Under the rear casting of a jaw crusher hangs a welded bracket that takes the thrust of a large return spring. This is the plate by which the bracket is fixed to the casting. Positions count from midway between the two rear threads, x forward.

- The casting has a flat machined pad, from x = -40 to 215 mm and 490 mm wide. It holds four M24 threads, at x = 0 and 120 mm, 205 mm either side of the middle.
- Ribs of the casting leave 580 mm of width.
- Two bracket ribs, 20 mm thick, join the underside 150 mm either side of the middle, and run on forward.
- The spring pushes the bracket forward with up to 53 kN, 11 degrees up toward the casting. The force passes 165 mm below the pad's front edge.
- The bracket can be taken off for repair.
- Outdoors, 24 a year.

The spring pushes well below the joint, so it tries to peel the plate off at its rear edge. About the pad's front edge the moment is 53 x cos 11° x 165 = 8.6 kN m. Shared by distance from that edge, this puts about 17 kN on each rear bolt.

The plate covers the pad, 260 x 490 mm, to keep that lever as long as the pad allows. Four holes of 26 mm pass the M24 bolts.

Thickness is set by bending between bolt and rib. The bolt lies 45 mm outside the rib's face. If some 80 mm of the plate's length works there, 17,000 x 45 on a section 80 x 25 mm gives about 92 MPa. At 15 mm it would be about 255 MPa, which leaves little in hand beside a weld, so I stay with 25 mm.

It is laser-cut from S355, welded to its ribs and painted with them.

CAD program (FreeCAD, mm):

```python
"""Hanger base. Here x = 0 lies 20 mm forward of the midpoint between the rear threads; the top, z = 0, lies on the casting's pad."""

import FreeCAD as App
import Part
from FreeCAD import Vector

POCKET_MOUTH = 200
HANGER_T = 25
HANGER_BASE = (-60, -245, POCKET_MOUTH, 245)
HANGER_BOLTS = [(x, y) for x in (-20, 100) for y in (-205, 205)]
EDGE_BREAK = 0.25  # ground by hand on the cut edges of pieces that are too long to tumble

x0, y0, x1, y1 = HANGER_BASE
base = Part.makeBox(x1 - x0, y1 - y0, HANGER_T, Vector(x0, y0, -HANGER_T))
base = base.makeFillet(15, [e for e in base.Edges if e.BoundBox.ZLength > HANGER_T / 2])
base = base.makeChamfer(EDGE_BREAK, [e for e in base.Edges if e.BoundBox.ZLength < HANGER_T / 2])
base = base.cut([Part.makeCylinder(26 / 2, HANGER_T, Vector(x, y, -HANGER_T)) for x, y in HANGER_BOLTS])

result = base
Part.show(result)
```
